This housing carries the jaws of a panel gripper above its air cylinder. Datum: centre of the lower face, z up; jaws swing in the xz plane.

- Pivot axis at z 75, along y: a 50.9 mm long pin, held by an 8 mm bolt through both walls.
- Jaw pack 37.6 mm wide in y; jaws swing out past both x sides and reach down to z 12.5.
- Rings 25.4 mm across on the pivot, and guide shoes 25.52 mm wide in x, lie at |y| 18.9 to 25.4. The shoes' centres run from z 25 to 53.
- Rod end, 22 x 13 mm, comes down to z 5.5.
- Below: 82.5 x 76 spacer, with a rod wiper in its middle that stands up to z 1.5; M6 screws at (±32, ±29) reaching z 16, 4 mm pins at (20, 30) and (-20, -30).
- Sensor bracket: two M3, 20.5 apart, 16 mm under the pivot, either face.
- Loads: pivot 1,800 N down and 850 N sideways; shoes 550 N sideways.
- Dirt must drain. 500 a year.

Shoes and rings need the same straight channel in both walls, so the body starts as a hollow 6061-T6 extrusion, 82.5 x 76 mm and 88 long. The channels are broached to 25.6 mm wide and 51 mm apart. Hard anodising 0.025 mm thick then grows by half of that on each face, which closes both sizes by 0.025 mm. That leaves the shoes 0.055 mm of play, and the pivot pin 0.075 mm that its bolt draws up.

The jaws' slot is 38.4 mm wide, 0.4 mm clear of the pack on each side, and open at both x sides. It is milled last, so the section is still a closed tube during broaching. A 6 mm floor remains to join the walls, below the jaws' lowest point.

Behind each channel stand 12.5 mm of wall, enough for the 8 H7 bolt bore and blind M3 holes. The M6 threads are 18 mm deep for the screws' 16. A 12 x 2 mm groove across the underside lets dirt out. The body is hard anodised, as the shoes slide on it. Four M4 holes are tapped in the top.

CAD program (FreeCAD, mm):

```python
"""Body."""

import math

import FreeCAD as App
import Part
from FreeCAD import Vector

WIDTH, DEPTH, CORNER_R = 82.5, 76, 8
BODY_L = 88
EDGE, LEAD = 0.3, 0.4  # broken outer edges, lead-in at holes
POINT_ANGLE = 140  # drill points
TIE_PITCH = (64, 58)
TIE_D = 6
M6_CORE, TIE_THREAD, TIE_DRILL = 5, 18, 21
DOWEL_DRILL = 3.8
DOWEL_PRESS = 3.98
DOWEL_SEAT = 6
REAM_ROOM = 1
STACK_DOWELS = [(20, 30), (-20, -30)]
SLOT_W, CHANNEL_W, CHANNEL_SPAN, CHANNEL_R = 38.4, 25.6, 51, 0.5
FLOOR_T, DRAIN_W, DRAIN_H = 6, 12, 2
BODY_EDGE = 0.5
PIVOT_DROP = 13
BRACKET_PITCH, BRACKET_DROP, BRACKET_MOUTH = 20.5, 29, 0.6
BRACKET_HOLE = ((3, 6), (2.5, 8))  # M3, for the sensor bracket
TOP_HOLE = ((4, 8), (3.3, 11))  # M4, in line with the stack screws
FIT_BORE = 8
UPRIGHT = App.Rotation()
DOWN = App.Rotation(Vector(1, 0, 0), 180)
REAR = App.Rotation(Vector(1, 0, 0), -90)
FRONT = App.Rotation(Vector(1, 0, 0), 90)


def block(w, d, h, z=0):
    """A box centred on the z axis, standing on z."""
    return Part.makeBox(w, d, h, Vector(-w / 2, -d / 2, z))


def rounded_block(w, d, h, r):
    """A block with rounded upright edges."""
    box = block(w, d, h)
    return box.makeFillet(r, [e for e in box.Edges if e.BoundBox.ZLength > h / 2])


def revolved(points):
    """A round piece from its half section: (radius, z) points about the z axis."""
    corners = [Vector(r, 0, z) for r, z in points]
    section = Part.Face(Part.makePolygon(corners + corners[:1]))
    return section.revolve(Vector(0, 0, 0), Vector(0, 0, 1), 360)


def blind_hole(*steps, mouth=LEAD):
    """A drilled hole down from the origin: (diameter, depth) steps, a lead-in and the drill's point."""
    points, top = [(0, 0)], mouth
    if mouth:
        points.append((steps[0][0] / 2 + mouth, 0))
    for d, depth in steps:
        points += [(d / 2, -top), (d / 2, -depth)]
        top = depth
    points.append((0, -depth - d / 2 / math.tan(math.radians(POINT_ANGLE / 2))))
    return revolved(points)


def seat(d, depth, mouth=LEAD):
    """A flat-bottomed seat down from the origin."""
    r = d / 2
    return revolved([(0, 0), (r + mouth, 0), (r, -mouth), (r, -depth), (0, -depth)])


def dowel_hole(d, depth):
    return blind_hole((d, depth), (DOWEL_DRILL, depth + REAM_ROOM), mouth=EDGE)


def placed(shape, x, y, z, turn=UPRIGHT):
    return shape.transformed(App.Placement(Vector(x, y, z), turn).toMatrix())


body = rounded_block(WIDTH, DEPTH, BODY_L, CORNER_R)
body = body.makeChamfer(EDGE, [e for e in body.Edges if e.CenterOfMass.z < 1e-4])
# The channels in both walls guide the shoes and take the outer pivot rings
body = body.cut(rounded_block(CHANNEL_W, CHANNEL_SPAN, BODY_L, CHANNEL_R))
body = body.cut(block(WIDTH, SLOT_W, BODY_L, FLOOR_T)).removeSplitter()
top_edges = [e for e in body.Edges if e.CenterOfMass.z > BODY_L - 1e-4]
body = body.makeChamfer(BODY_EDGE, top_edges)  # also the lead-in of slot and channels
body = body.cut(block(WIDTH, DRAIN_W, DRAIN_H))  # lets dirt out from round the wiper

tie_points = [(x * TIE_PITCH[0] / 2, y * TIE_PITCH[1] / 2) for x in (-1, 1) for y in (-1, 1)]
holes = [placed(blind_hole(*TOP_HOLE, mouth=0), x, y, BODY_L) for x, y in tie_points]
for side, turn in ((-1, FRONT), (1, REAR)):
    holes.append(placed(seat(FIT_BORE, DEPTH / 2, EDGE), 0, side * DEPTH / 2, BODY_L - PIVOT_DROP, turn))
    for x in (-1, 1):
        hole = blind_hole(*BRACKET_HOLE, mouth=BRACKET_MOUTH)
        holes.append(placed(hole, x * BRACKET_PITCH / 2, side * DEPTH / 2, BODY_L - BRACKET_DROP, turn))
# Stack screws and dowels from below
for x, y in tie_points:
    holes.append(placed(blind_hole((TIE_D, TIE_THREAD), (M6_CORE, TIE_DRILL)), x, y, 0, DOWN))
for x, y in STACK_DOWELS:
    holes.append(placed(dowel_hole(DOWEL_PRESS, DOWEL_SEAT), x, y, 0, DOWN))
for hole in holes:
    body = body.cut(hole)

result = body.removeSplitter()
Part.show(result)
```
